The front of a prosthetic knee needs a cap that continues the calf cover's surface upward, takes the load when the wearer kneels with up to 1,226 N on it, and lets a charger be plugged in. Seen from the knee axis (x right, y forward, z up), the metal frame behind has its front at y = 50, is 50 mm wide with 18 mm corner radii and ends at z = 13; just above it the knee head's nose, 38 mm wide, stands at y = 46 up to z = 21 when the leg is straight, and swings up and back as the knee bends; M4 screws enter its side bosses at x = ±30, y = 23, z = -21, under cover wells that start at x = ±32.5; the charging socket faces forward at x = 0, z = -16.5, in a 19 mm boss of the frame that reaches y = 57, and its 13 mm cap is tethered at x = 13.75. A cloth flap hangs in front, its inside at y = 72, rain and sun reach the edges, and 1,500 a year are needed.

Kneeling decides the inside. A bare shell would bend inward, so a grid of ribs reaches back to the frame: uprights at 11 and 18 mm either side of centre and three cross ribs. The uprights alone bear over about 57 mm each, the inner two at 1.1 mm width and the outer two, on the frame's rounded corners, at about 0.8 mm: some 215 mm², which is 5.7 MPa. Thin ribs also keep sink marks off the visible face. Above the frame, from z = 13 up, the outer uprights are cut back to y = 48. At full depth they would reach y = 46 there too, and touch the knee head's nose with no gap when the leg is straight; the cut leaves the nose 2 mm.

The shell is 2.5 mm thick and moulded in ASA, which keeps its colour in sunlight. It reaches y = 68 at most, behind the flap, and leaves a seam to the calf cover of about 1 mm at the sides and 2 mm in front.

No screw shows in front. Two ears run back inside the cover to the frame's side bosses and fit the 2.5 mm between boss and well, so the cover's own screws hold the cap too. Their 4.5 mm holes lie across the mould's draw and are drilled afterwards. The 13 mm charging hole and the 3 mm tether hole face forward and are moulded in.

CAD program (build123d, mm):

```python
"""Kneecap."""

import functools
import math
from build123d import *

CALF = [(z, -w, w, y0, y1, n) for z, w, y0, y1, n in [
    (-356, 34, -24, 47, 2.2), (-283, 36, -26, 49, 2.2), (-232, 39, -31, 51, 2.2), (-190, 44, -39, 54, 2.2), (-160, 49, -45, 57, 2.2), (-125, 51, -49, 58, 2.2),
    (-80, 50, -48.5, 60, 2.4), (-50, 47, -45, 62, 2.5), (-28, 45, -41, 66, 2.6), (-9, 45, -38, 68, 2.6), (15, 44, -31, 65, 2.6), (30, 40, -25, 58, 2.6), (44, 32, -16, 46, 2.6)]]
COVER_WALL = 2.5
COVER_TOP = [(-60, 8), (-17, 28), (-5, 37), (37, -2), (43, -24), (54, -45), (90, -68)]  # (y, z); the kneecap's seam is its front part
SIDE_SCREW = (23, -21)
EAR_X = (30, 32.5)
RIB_WALL = 1.5
SEAM, KNEECAP_BACK, KNEECAP_TOP = 0.8, 20, 36
KNEECAP_RIBS = ((-18, -11, 11, 18), (8, -3, -27))  # x and z; they pass the load of kneeling to the frame
NOSE_ROOM = (48, 13)  # (y, z); above the frame the ribs stay ahead of this y, 2 clear of the knee head's nose
TETHER_X = 13.75
TETHER_D = 3
FRAME = [(30, 25, 50, 5.5, 18), (-13, 25, 50, 5.5, 18), (-48, 24, 50, 2, 17), (-75, 24, 50, 2, 17), (-115, 24.6, 50, 2.6, 17.5), (-148, 25.6, 50, 4, 18),
         (-176, 27, 50, 7, 19), (-194, 27, 50, 7, 19), (-220, 25.5, 40, 5.7, 20), (-248, 20.5, 28.5, 5, 20)]
FRAME_WALL = 2
FRAME_FRONT = 50
CHARGE_Z = -16.5
CHARGE_PORT_D = 13


def sin(angle):
    return math.sin(math.radians(angle))


def cos(angle):
    return math.cos(math.radians(angle))


def tan(angle):
    return math.tan(math.radians(angle))


def section(row, lying):
    """A closed outline across a body. A lying body runs along Y and is flat underneath."""
    along, a0, a1, b0, b1, fullness = row[:6]
    widest, points = row[6] if lying else (b0 + b1) / 2, []
    for k in range(32):
        turn = 270 - k * 11.25 if lying else 150 + k * 11.25
        c, s = cos(turn), sin(turn)
        n = 4 if lying and s < 0 else fullness
        r = (abs(c) ** n + abs(s) ** n) ** (-1 / n)
        a, b = (a0 + a1) / 2 + (a1 - a0) / 2 * r * c, widest + r * s * (b1 - widest if s > 0 else widest - b0)
        points.append(Vector(a, along, b) if lying else Vector(a, b, along))
    return Wire([Edge.make_spline(points, periodic=True, parameters=list(range(33)))])


def even(rows, count=24):
    """Rows at even steps, on curves through the given ones that never overshoot."""
    steps = [math.hypot(b[0] - a[0], max(abs(v - u) for u, v in zip(a[1:5], b[1:5]))) for a, b in zip(rows, rows[1:])]
    rates = [[(v - u) / h for u, v in zip(a, b)] for a, b, h in zip(rows, rows[1:], steps)]
    slopes = [rates[0], *([2 * p * q / (p + q) if p * q > 0 else 0 for p, q in zip(a, b)] for a, b in zip(rates, rates[1:])), rates[-1]]
    out = []
    for i in range(count):
        s, k = i * sum(steps) / (count - 1), 0
        while k < len(steps) - 1 and s > steps[k]:
            s, k = s - steps[k], k + 1
        t, h = s / steps[k], steps[k]
        out.append([(1 + 2 * t) * (1 - t) ** 2 * a + t * (1 - t) ** 2 * h * p + t * t * (3 - 2 * t) * b + t * t * (t - 1) * h * q
                    for a, b, p, q in zip(rows[k], rows[k + 1], slopes[k], slopes[k + 1])])
    return out


def body(rows, grow=0.0, ends=(0, 0), lying=False, count=24):
    """A smooth solid through the rows, grown all round by grow, and longer at its two ends by ends."""
    rows, grown = even(rows, count), []
    for k, row in enumerate(rows):
        a, b = rows[max(k - 1, 0)], rows[min(k + 1, len(rows) - 1)]
        sides = [row[i] + (-1) ** i * grow * min(math.hypot(1, (b[i] - a[i]) / (b[0] - a[0])), 2.5) for i in range(1, 5)]
        grown.append([row[0], *sides, *row[5:]])
    grown[0][0] -= ends[0]
    grown[-1][0] += ends[1]
    return Solid.make_loft([section(row, lying) for row in grown])


def rod(d, start, end):
    """A cylinder between two points."""
    way = Vector(end) - Vector(start)
    return Solid.make_cylinder(d / 2, way.length, Plane(start, z_dir=way))


def across(sketch, x0, x1):
    """A side outline in (y, z), drawn out from x0 to x1."""
    with BuildPart() as prism:
        extrude(Plane.YZ.offset(x0) * sketch, x1 - x0, dir=(1, 0, 0))
    return prism.part


def outline(points, radius=0.0):
    """A polygon with rounded corners."""
    with BuildSketch() as shape:
        with BuildLine():
            Polyline(points, close=True)
        make_face()
        if radius:
            fillet(shape.vertices(), radius)
    return shape.sketch


def turned(points):
    """An outline in (radius, z), revolved about Z. A third number is the radius of the arc that arrives at that point."""
    with BuildPart() as piece:
        with BuildSketch(Plane.XZ):
            with BuildLine():
                for a, b in zip(points, points[1:] + points[:1]):
                    if len(b) > 2:
                        RadiusArc(a[:2], b[:2], b[2])
                    else:
                        Line(a[:2], b)
            make_face()
        revolve(axis=Axis.Z)
    return piece.part


def drilled(d, at, along, depth, tap=0):
    """A hole from at, with the drill's point; tapped to the size tap, it is drawn at that size and three pitches shorter."""
    point = [(d / 2, depth), (0, depth + d / 2 / tan(59))]
    thread = depth - 3 * (tap - d)
    return Plane(at, z_dir=along) * turned([(0, 0), (tap / 2, 0), (tap / 2, thread), (d / 2, thread), *point] if tap else [(0, 0), (d / 2, 0), *point])


def over_seam(gap=0.0):
    """All that lies above the cover's top edge, or a gap further on."""
    edge = [(y + gap, z + gap) for y, z in COVER_TOP]
    with BuildSketch() as above:
        add(outline(edge + [(edge[-1][0], 70), (edge[0][0], 70)]))
        for corners, radius in ((edge[1:3], 10), (edge[3:-1], 35)):
            fillet(above.vertices().filter_by(lambda v: any(math.dist((v.X, v.Y), corner) < 0.01 for corner in corners)), radius)
    return above.sketch


def kneecap_zone():
    """The part of the calf's form that belongs to the kneecap."""
    with BuildPart() as zone:
        add(across(over_seam(SEAM), -70, 70))
        add(across(outline([(KNEECAP_BACK, -70), (100, -70), (100, KNEECAP_TOP + 3), (KNEECAP_BACK, KNEECAP_TOP)]), -70, 70), mode=Mode.INTERSECT)
    return zone.part


def kneecap_ears():
    """Two webs that reach back inside the cover to the side screws"""
    y, z = SIDE_SCREW
    with BuildPart() as ears:
        with BuildSketch(Plane.XZ.offset(7 - y)):
            with Locations((sum(EAR_X) / 2, z + 4)):
                Rectangle(EAR_X[1] - EAR_X[0] - 0.2, 20)
        extrude(amount=-55, taper=-0.55)
        add(body(CALF, -COVER_WALL / 2), mode=Mode.INTERSECT)
        mirror(about=Plane.YZ)
    return ears.part


def kneecap_ribs():
    """A grid that bears on the frame's front"""
    (upright, level), (y, z) = KNEECAP_RIBS, NOSE_ROOM
    with BuildPart() as ribs:
        for places, size in (([(x, -9) for x in upright], (RIB_WALL - 0.4, 70)), ([(0, z) for z in level], (sum(EAR_X), RIB_WALL - 0.4))):
            with BuildSketch(Plane.XZ.offset(4 - FRAME_FRONT)):
                with Locations(places):
                    Rectangle(*size)
            extrude(amount=-25, taper=-0.55)
        add(body(CALF, -COVER_WALL / 2 - 0.2), mode=Mode.INTERSECT)
        add(frame_form(), mode=Mode.SUBTRACT)
        add(across(outline([(40, z), (y, z), (y, 40), (40, 40)]), -30, 30), mode=Mode.SUBTRACT)
    return ribs.part


def charge_port():
    """The hole under the flap through which the charger is plugged in, and that for its cap's tether"""
    return [rod(d, (x, FRAME_FRONT, CHARGE_Z), (x, 80, CHARGE_Z)) for d, x in ((CHARGE_PORT_D, 0), (TETHER_D, TETHER_X))]


EAR_HOLES = [(4.5, (side * EAR_X[1], *SIDE_SCREW), (-side, 0, 0), 4) for side in (1, -1)]


@functools.cache
def frame_form(inside=False, play=0.0):
    """The frame's outer form or the room in it, both running out to the rear."""
    with BuildPart() as form:
        for z, half, front, wall, corner in even(FRAME, 32):
            if inside:
                half, front, corner = half - wall - play, front - FRAME_WALL - play, corner - wall - play
            with BuildSketch(Plane.XY.offset(z)) as cut:
                with Locations((0, front)):
                    Rectangle(2 * half, front + 40 + inside, align=(Align.CENTER, Align.MAX))
                fillet(cut.vertices().group_by(Axis.Y)[-1], corner)
        loft()
    return form.part


with BuildPart() as cap:
    add(body(CALF))
    add(kneecap_zone(), mode=Mode.INTERSECT)
    add(body(CALF, -COVER_WALL, (1, 1)), mode=Mode.SUBTRACT)
    add(kneecap_ears())
    add(kneecap_ribs())
    add([*charge_port(), *(drilled(*hole) for hole in EAR_HOLES)], mode=Mode.SUBTRACT)

result = cap.part
```
